Both antennas of a long-range drone sit at its tail, where a crash hits them first. Design their holder. Datum: midway between the feet of two round posts, x aft, z up.

The posts are 5 mm across and 26 mm tall, at y = ±7.5, between a deck below and a top plate that is screwed down last. Both plates end 4.2 mm aft of the posts' axes. The video antenna's SMA jack passes through a face at x = 32.3, z = 14.9, leaning back 35 degrees. Its thread is 6.35 mm, and the 8 mm hexagon under the face must not turn while the nut is tightened. The receiver's dipole lies crosswise at x = 17.5, z = 0.8; its soft body is 5.5 mm across and 34 mm long, and should come out without tools. Both antennas' cables run forward between the posts.

The antennas weigh under 20 g together. 2,000 a year.

A stiff bracket would pass a crash on to the connector, so the holder is TPU, which bends and comes back. At 2,000 a year a mould pays, and the shape is drawn for one.

Two sleeves push over the posts. Their bores narrow from 5.3 mm at each end to 4.8 mm inside, which both frees the mould's pins and grips the post. They are drawn 0.04 mm past each end of the post, for the top plate to clamp them. A TPU moulding this tall varies by 0.1 mm or more, so a short one is not clamped; the bores' grip and the two plates still keep it on the posts. A web joins them at mid-height, with room for a cable above and below.

From the sleeves two 3 mm cheeks curve out to 26 mm width and carry the leaning roof. Side slides form their lattice windows, which save material, and the dipole's clips: 5 mm seats with 4.4 mm mouths, so the soft body snaps in and stays squeezed. Under the roof, two ribs 8.2 mm apart hold the jack's hexagon. The hood ahead of it is hollow underneath, to keep the walls near 3 mm.

CAD program (build123d, mm):

```python
"""Tail holder. Soft, so that the antennas give way in a crash; it is pushed over the rear standoffs. Drawn about the middle between their feet."""

from math import radians, tan
from build123d import *

ARM_T = 6
PLATE_T = 3
BAY_HEIGHT = 35
M3_HEAD = 1.65  # the aircraft stands on its button heads
Z_LOWER = M3_HEAD
Z_ARM = Z_LOWER + PLATE_T
Z_MOTOR = Z_ARM + ARM_T
Z_DECK = Z_MOTOR + PLATE_T
Z_TOP = Z_ARM + BAY_HEIGHT
POST_D = 5
TAIL_POST = (131.5, 7.5)
PINCH = 0.04  # the sleeves are drawn so much past each end of the posts, for the top plate to clamp them
DRAFT = 1
SMA_X, SMA_Z, SMA_LEAN = 163.8, 28.5, 35
SMA_FLATS = 8
SMA_HOLE = 6.6
DIPOLE_U = -4
DIPOLE_W = -20
DIPOLE_D = 5.5
HOLDER_W, HOLDER_WALL, HOLDER_SLEEVE, HOLDER_PARTING = 26, 3, 9, 18  # the sleeves are widest at the mould's parting, so high over the deck
SLEEVE_MOUTH, SLEEVE_WAIST = POST_D + 0.3, POST_D - 0.2  # their bores narrow from both ends and grip the standoffs
WEB_T, WEB_H = 2.5, 6  # between the sleeves; the antennas' leads pass above and below it
FLARE_X, FLARE_R, FLARE_ANGLE = 12, 18, 35  # the cheeks curve out of the sleeves, and run straight from so far behind them
HOOD_FRONT, HOOD_BACK, HOOD_DEPTH, HOOD_CORNER = -21, -13, 9.5, 4.5
HOOD_WALL = 3.3  # the hood is hollow underneath
HOLDER_SIDE = [  # u, w, corner radius: the upright, the dipole's jaws, the arm, and the slot up behind the hood
    (2.5, 0, 2.5), (2.5, -16.2, 1), (-1, -17.8, 0.5), (-1, -25, 0.8), (-36, -25, 1), (-36, -14.5, 1), (-8.5, -14.5, 2),
    (-8.5, -HOLDER_WALL, 2), (HOOD_BACK, -HOLDER_WALL, 2), (HOOD_BACK, -7, 0.5), (-16, -7, 0.5), (-16, 0, 0.5)]
HOLDER_LATTICE = [(-2.7, -9, 6.6, 11), (-11.7, -19.8, 6.6, 6)]  # middle and size of each window, which a slanted bar crosses
LATTICE_BAR, LATTICE_CORNER = 1.6, 0.4
SMA_BOSS_D, SMA_HOLE_CORNER = 13.6, 2  # the jack's hole has straight sides, on which the mould's halves meet
JAW_GAP, JAW_L, JAW_T, JAW_H = SMA_FLATS + 0.2, 6.5, 2, 2.4  # two ribs under the roof keep the jack's hexagon from turning
CLIP_SEAT, CLIP_MOUTH = 5, 4.4  # they squeeze the dipole's soft body
SMA_PLACE = Pos(SMA_X, 0, SMA_Z) * Rot(0, SMA_LEAN, 0)
HOLDER_PLACE = Pos(TAIL_POST[0], 0, Z_DECK)
HOLDER_ROOF = Plane(HOLDER_PLACE.inverse() * SMA_PLACE)  # u and y
HOLDER_PROFILE = Plane(HOLDER_ROOF.origin, HOLDER_ROOF.x_dir, (0, -1, 0))  # u and w


def pair(x, y):
    return [(x, y), (x, -y)]


def rounded(corners, radius=None):
    """A face from corners (x, y, corner radius), or (x, y) with one radius for all."""
    with BuildSketch(mode=Mode.PRIVATE) as face:
        with BuildLine():
            FilletPolyline(*(c[:2] for c in corners), radius=[radius or c[2] for c in corners], close=True)
        make_face()
    return face.sketch if face.face().normal_at().Z > 0 else Sketch([-face.face()])


def section(points):
    """Half of a turned piece, from (radius, z) corners, standing on the xz plane."""
    with BuildSketch(Plane.XZ, mode=Mode.PRIVATE) as half:
        Polygon(*points, align=None)
    return half.sketch


def holder_wall(face):
    """What lies between the right cheek's inner face, which is drafted downward, and an upright face at that y; both curve in to the sleeve."""
    inner = [(HOLDER_W / 2 - HOLDER_WALL + (HOLDER_PARTING - z) * tan(radians(DRAFT)), z) for z in (-BAY_HEIGHT, BAY_HEIGHT)]
    with BuildPart(mode=Mode.PRIVATE) as wall:
        with BuildSketch(Plane.YZ.offset(FLARE_X)) as cut:
            Polygon(*inner, (face, BAY_HEIGHT), (face, -BAY_HEIGHT), align=None)
        extrude(amount=BAY_HEIGHT, dir=(1, 0, 0))
        revolve(cut.sketch, Axis((FLARE_X, HOLDER_W / 2 - FLARE_R, 0), (0, 0, 1)), FLARE_ANGLE)
    return wall.part


def holder_side_sketch():
    with BuildSketch(mode=Mode.PRIVATE) as side:
        add(rounded(HOLDER_SIDE))
        for u, w, a, b in HOLDER_LATTICE:
            with BuildSketch(mode=Mode.PRIVATE) as panes:
                Rectangle(a, b)
                SlotCenterPoint((0, 0), (a, b), LATTICE_BAR, mode=Mode.SUBTRACT)
                fillet(panes.vertices(), LATTICE_CORNER)
            with Locations((u, w)):
                add(panes.sketch, mode=Mode.SUBTRACT)
        with Locations((DIPOLE_U, DIPOLE_W)):
            Circle(CLIP_SEAT / 2, mode=Mode.SUBTRACT)
            Rectangle(DIPOLE_D, CLIP_MOUTH, align=(Align.MIN, Align.CENTER), mode=Mode.SUBTRACT)
    return side.sketch


def hood_sketch(inset=0, back=HOOD_BACK):
    with BuildSketch(mode=Mode.PRIVATE) as hood:
        with Locations((back, 0)):
            Rectangle(back - HOOD_FRONT - inset, HOLDER_W - 2 * inset, align=(Align.MAX, Align.CENTER))
        fillet(hood.vertices().group_by(Axis.X)[0], HOOD_CORNER - inset)
    return hood.sketch


r, top, slope = HOLDER_SLEEVE / 2, Z_TOP - Z_DECK + PINCH, tan(radians(DRAFT))
with BuildPart(mode=Mode.PRIVATE) as sleeve:
    revolve(section([(0, -PINCH), (r - slope * HOLDER_PARTING, -PINCH), (r, HOLDER_PARTING), (r - slope * (top - HOLDER_PARTING), top), (0, top)]))
with BuildPart(mode=Mode.PRIVATE) as bore:
    revolve(section([(0, -PINCH), (SLEEVE_MOUTH / 2, -PINCH), (SLEEVE_WAIST / 2, HOLDER_PARTING), (SLEEVE_MOUTH / 2, top), (0, top)]))
with BuildPart(mode=Mode.PRIVATE) as hood:
    extrude(HOLDER_ROOF * hood_sketch(), -HOOD_DEPTH)
    with BuildSketch(HOLDER_ROOF):
        Rectangle(-HOOD_BACK, HOLDER_W, align=(Align.MAX, Align.CENTER))
        Circle(SMA_BOSS_D / 2)
        RectangleRounded(SMA_HOLE, SMA_HOLE, SMA_HOLE_CORNER, mode=Mode.SUBTRACT)
    extrude(amount=-HOLDER_WALL)
    extrude(HOLDER_ROOF.offset(-HOOD_DEPTH) * hood_sketch(HOOD_WALL, 0), HOOD_DEPTH - HOLDER_WALL, taper=2 * DRAFT, mode=Mode.SUBTRACT)
    with BuildSketch(HOLDER_PROFILE.offset(JAW_GAP / 2), HOLDER_PROFILE.offset(-JAW_GAP / 2 - JAW_T)):
        with Locations((0, -HOLDER_WALL)):
            Polygon((-JAW_L, 0), (JAW_H - JAW_L, -JAW_H), (JAW_H, -JAW_H), (JAW_H, 0), align=None)
    extrude(amount=JAW_T)
with BuildPart() as holder:
    extrude(HOLDER_PROFILE * holder_side_sketch(), HOLDER_W, both=True)
    add(holder_wall(HOLDER_W / 2), mode=Mode.INTERSECT)
    mirror(about=Plane.XZ)
    add(hood.part)
    with Locations(*pair(0, TAIL_POST[1])):
        add(sleeve.part)
    with BuildSketch(Plane.XY.offset(HOLDER_PARTING)), Locations((-r, 0)):
        Rectangle(WEB_T, 2 * TAIL_POST[1] - 2, align=(Align.MIN, Align.CENTER))
    extrude(amount=-WEB_H, taper=DRAFT)
    with Locations(*pair(0, TAIL_POST[1])):
        add(bore.part, mode=Mode.SUBTRACT)

result = holder.part
```
